- Closes the box that holds a drone motor's speed controller; the motor stands on top. 6,000 a year.
- Datum: the rotor's axis and the box's rim, X outward along the arm, in mm.
- Box: X -80 to 46, Y ±31, corners 6, walls 2.5. Screw bosses, 8.6 wide along X, at (±18, ±25.5).
- M4 screws come up through these bosses into the motor.
- The controller's top lies 3.5 below the rim. A springy pad pushes it up; it must be held down. Two 9 mm capacitors lie across it at X -70.2 and -61, reaching 4.5 above the rim.
- A 23.9 mm plug passes down at X -32. A foam ring round it, 33 x 24 x 5, needs squeezing.
- Motor: flat base with a 24 mm bore to be centred. A spring washer, 23.5 x 20, sits in the bore, 4 above the base's face. A ring 104 across spins from 3 above that face. In the bore the rotor's washer, 15 across, and its screw spin too, down to 1 above that face.
- Lift 216 N, torque 8 N m; spray mist.

The lid has to seal the box, hold the controller and centre the motor, and 6,000 a year pay for a die. Cast in A380 it does all three in one piece, bedded on a bead of silicone sealant round the box's rim and bosses, since two castings don't seal dry. Powder coat keeps the mist off.

The plate is 2 mm thick and lies between box and motor, so the four motor screws clamp it and it needs none of its own. Three ribs reach 3.5 mm down to the controller. They end 0.3 mm short of the box's walls, and two of them pass the bosses by the same gap, so they also locate the lid.

Over the capacitors the lid rises into a hump with its ceiling 5 mm above the rim. The hump ends about 2 mm short of the spinning ring.

A ring 23.8 mm across stands 4 mm up into the motor's bore. It centres the motor, and its top is the spring washer's seat. It is masked from the powder, which at 0.06 to 0.1 mm thick would take up most or all of its 0.1 mm gap in the bore. It is hollow, 18.8 mm across at its narrowest, so the rotor's 15 mm washer spins at least 1.9 mm clear of it, and the screw 1 mm above the plate. The plug gets a 25 mm hole, and the plate round it squeezes the foam from 5 to 3.5 mm.

CAD program (CadQuery, mm):

```python
"""Mount lid. Z 0 is the arm's axis, so the box's rim lies at Z 36."""

import cadquery as cq

TRAY_FROM, TRAY_TO, TRAY_HALF = -80, 46, 31
TRAY_RIM = 36
CAST_WALL = 2.5
MOTOR_BOLTS = [(x, y) for x in (-18, 18) for y in (-25.5, 25.5)]
LID_TOP, HUMP_TO = 38, -53.5
HUMP_TOP, PHASE_X = 43, -32
ESC_TOP = TRAY_RIM - 3.5
BOSS_HALF, LID_RIB = 4.3, 2
LID_RIBS = (-51, *(side * (MOTOR_BOLTS[-1][0] - BOSS_HALF - 0.3 - LID_RIB / 2) for side in (1, -1)))
PHASE_LID_HOLE_D = 25
BEARING_D = 24
BEARING_Z = (43, 60)


def drafted(x0, x1, half, top, draft, wall=0):
    """A prism with rounded corners that stands on the rim and narrows upward by the draft."""
    outline = cq.Sketch().rect(x1 - x0 - 2 * wall, 2 * (half - wall)).vertices().fillet(6 - wall)
    return (
        cq.Workplane("XY", origin=((x0 + x1) / 2, 0, TRAY_RIM))
        .placeSketch(outline)
        .extrude(top - TRAY_RIM, taper=draft)
    )


def lid_hump(wall=0):
    return drafted(TRAY_FROM + 0.6, HUMP_TO, TRAY_HALF - 0.6, HUMP_TOP - wall, 5, wall)


lid = drafted(TRAY_FROM, TRAY_TO, TRAY_HALF, LID_TOP, 3).union(lid_hump()).cut(lid_hump(2))

# This ring centres the motor and seats its wave spring.
ring = (
    cq.Workplane("XZ")
    .polyline([
        (9.4, LID_TOP),
        (BEARING_D / 2 - 0.1, LID_TOP),
        (BEARING_D / 2 - 0.25, BEARING_Z[0] - 1),
        (9.8, BEARING_Z[0] - 1),
    ])
    .close()
    .revolve(360, (0, 0), (0, 1))
)
lid = lid.union(ring)

for x, y, d in (*((*p, 4.5) for p in MOTOR_BOLTS), (PHASE_X, 0, PHASE_LID_HOLE_D)):
    lid = lid.cut(cq.Solid.makeCone(d / 2, (d + 0.3) / 2, LID_TOP - TRAY_RIM, cq.Vector(x, y, TRAY_RIM)))

# The ribs fit between the tray's walls and bosses, and so locate the lid.
ribs = (
    cq.Workplane("YX", origin=(0, 0, TRAY_RIM))
    .pushPoints([(0, x) for x in LID_RIBS])
    .rect(2 * (TRAY_HALF - CAST_WALL - 0.3), LID_RIB)
    .extrude(TRAY_RIM - ESC_TOP, taper=3)
)

result = lid.union(ribs)
```
